An in-line paint filter hangs beside the right-hand upright of a trailer, and this arm holds it; ten a year. The arm stands out from the upright's flat outer face. A bought P-clip, 20 mm wide, bolts to it with one M6 bolt that runs fore and aft, 24 mm out from that face. The filter's axis is vertical and 56 mm out. Its hoses join at its two ends, up to 95 mm above or below the bolt. Filter and fittings weigh about 1 kg, but someone tugging a hose can pull with 100 N in any direction, and the place is wet with rain and paint.

A tug along the bolt is the worst case, because it bends the flat arm the weak way and, coming from a hose at the filter's end, twists it as well. 100 N at 56 mm is 5.6 N m of bending at the upright's face, and at 95 mm it is 9.5 N m of twist. With a section 24 mm wide and 4 mm thick that gives 87 MPa in bending and 83 MPa in shear, together √(87² + 3 × 83²) = 168 MPa. S235 yields at 235 MPa, so the arm holds with a factor of 1.4; at 3 mm it would be 293 MPa, and the arm would stay bent.

The width of 24 mm backs the clip's 20 mm band fully. The arm is 34 mm long, so 10 mm lies beyond the bolt's centre, and the hole is a plain 6.6 mm clearance. The free corners are rounded to 6 mm, since hoses hang close by.

It is laser-cut flat, with no bend, and welded to the upright by its straight edge. Both are then powder-coated together.

The model, in CadQuery:

```python
"""Filter arm, drawn lying flat: x runs out from the upright's face, y along the upright and z along the bolt."""

import cadquery as cq

CLEAR = {3: 3.2, 4: 4.5, 5: 5.5, 6: 6.6, 8: 9, 12: 13}  # clearance holes
ARM_L, ARM_W, ARM_T, ARM_HOLE = 34, 24, 4, 24
length = ARM_L
width = ARM_W
thickness = ARM_T
hole_at = ARM_HOLE
hole_d = CLEAR[6]

tab = (
    cq.Workplane("XY")
    .box(length, width, thickness, centered=(False, True, False))
    .edges("|Z and >X")
    .fillet(width / 4)
    .cut(cq.Workplane("XY").center(hole_at, 0).circle(hole_d / 2).extrude(thickness))
)

result = tab
```
